Two small radio boards ride on the tail of a light drone, one above the other, with no screw holes in either. One of these pieces joins the lower board to the base plate, and a second joins the two boards.
- Plate: a flat strip 9 mm wide between two openings. Solid material begins 5 mm ahead of the joint's centre.
- Lower board: 16 × 14 mm in a smooth sleeve, 1.1 g.
- Upper board: 19.5 × 12 mm, sleeved, 1.2 g with its antenna.
- The sleeves are slightly uneven, and the rotors shake the plate.
- A bump stops the craft at 600 m/s².
- A failed board must come off without tools.
- 600 a year.

With no holes to screw into, the boards are stuck on. Self-adhesive foam follows the uneven sleeves, takes up some of the shaking and can be peeled to change a board.

The plate's strip decides the size. At 8 mm wide the piece keeps 0.5 mm from each opening, and at 9 mm long it stays on solid material ahead of its centre. Both boards are larger, so the same piece fits both joints.

In a bump the two boards pull with 0.0023 × 600 = 1.4 N on about 70 mm², or 0.02 MPa in shear, a small load for such a joint. The foam is 1 mm thick. It is die cut from sheet with 1.5 mm corner radii, because sharp corners are where tape starts to peel.

The model, in CadQuery:

```python
"""Foam tape."""

import cadquery as cq

TAPE_T, TAPE_L, TAPE_W = 1, 9, 8
PAD_R = 1.5
length = TAPE_L
width = TAPE_W
high = TAPE_T
radius = PAD_R

block = cq.Workplane("XY").box(length, width, high, centered=(True, True, False))
if radius:
    block = block.edges("|Z").fillet(radius)

result = block
```
